- A turning counterface for the inboard seal of a wheel bearing, which also carries a magnetic ring for the speed sensor.
- Datum: inboard face of the bearing's inner ring, depth positive.
- Inner ring: 67.00 mm outside down to depth 7.6, then the raceway. This part must turn with it and not creep.
- Two rubber lips, 67.4 inside when free, run at depths of about 3 and 6 and need 0.35 mm of press a side. They are in place first.
- A third lip, 78 across, reaches up to depth 1.3 and needs 0.5 mm of press.
- Fixed wall round it: 83.0 inside.
- The magnetic ring, 1 mm thick, ends at depth 0.2.
- Salt water; no grinding capacity.
- 200,000 a year.

Salt water and rubbing lips call for a stainless surface, and the magnets work better with magnetic steel behind them. Ferritic 430 strip gives both.

At 0.6 mm thick, a 66.9 mm bore makes the sleeve 68.1 mm outside as formed. The 67.00 shoulder stretches it to 68.2, which presses the two radial lips by 0.40 mm a side: the 0.35 they need and 0.05 over. The flange's underside lies at depth 1.8, so the side lip presses by 0.5. Its outer face at 1.2 leaves exactly the magnetic ring's millimetre. The flange is 80.4 mm across, well inside the fixed wall.

A ring is blanked and the edge of its hole drawn down as the sleeve. The punch sizes the bore to +0.03/-0.06, so it grips a 67.00 shoulder by 0.07 to 0.16 mm without grinding. The die coins a 20 degree cone on the sleeve's end, which spreads the lips as it enters. There is no shoulder to stop it; the press tool sets the depth.

The part in CadQuery (millimetres):

```python
"""Slinger. Z = 0 lies at depth 6.7 and Z points back toward the datum face: depth = 6.7 - Z."""

import cadquery as cq

SHOULDER_D = 67
SEAL_FIT = 0.1
INBOARD_H = 6.5
SLINGER_T, SLINGER_D, SLEEVE_END = 0.6, 80.4, -0.3  # pressed to depth by a tool that stops on the rings' faces
NOSE_T, NOSE_L = 0.3, 0.8  # the sleeve's end is coined to a cone that spreads the lips
ENCODER_T = 1
SLINGER_H = INBOARD_H - ENCODER_T
SLINGER_R = (SHOULDER_D - SEAL_FIT) / 2

sleeve, under = SLINGER_R + SLINGER_T, SLINGER_H - SLINGER_T
slinger = (
    cq.Workplane("XZ")
    .moveTo(SLINGER_R, SLEEVE_END)
    .lineTo(SLINGER_R + NOSE_T, SLEEVE_END)
    .lineTo(sleeve, SLEEVE_END + NOSE_L)
    .lineTo(sleeve, under - 2 * SLINGER_T)
    .tangentArcPoint((sleeve + 2 * SLINGER_T, under), relative=False)
    .lineTo(SLINGER_D / 2, under)
    .lineTo(SLINGER_D / 2, SLINGER_H)
    .lineTo(SLINGER_R + 3 * SLINGER_T, SLINGER_H)
    .tangentArcPoint((SLINGER_R, SLINGER_H - 3 * SLINGER_T), relative=False)
    .close()
    .revolve(360, (0, 0), (0, 1))
)

result = slinger
```
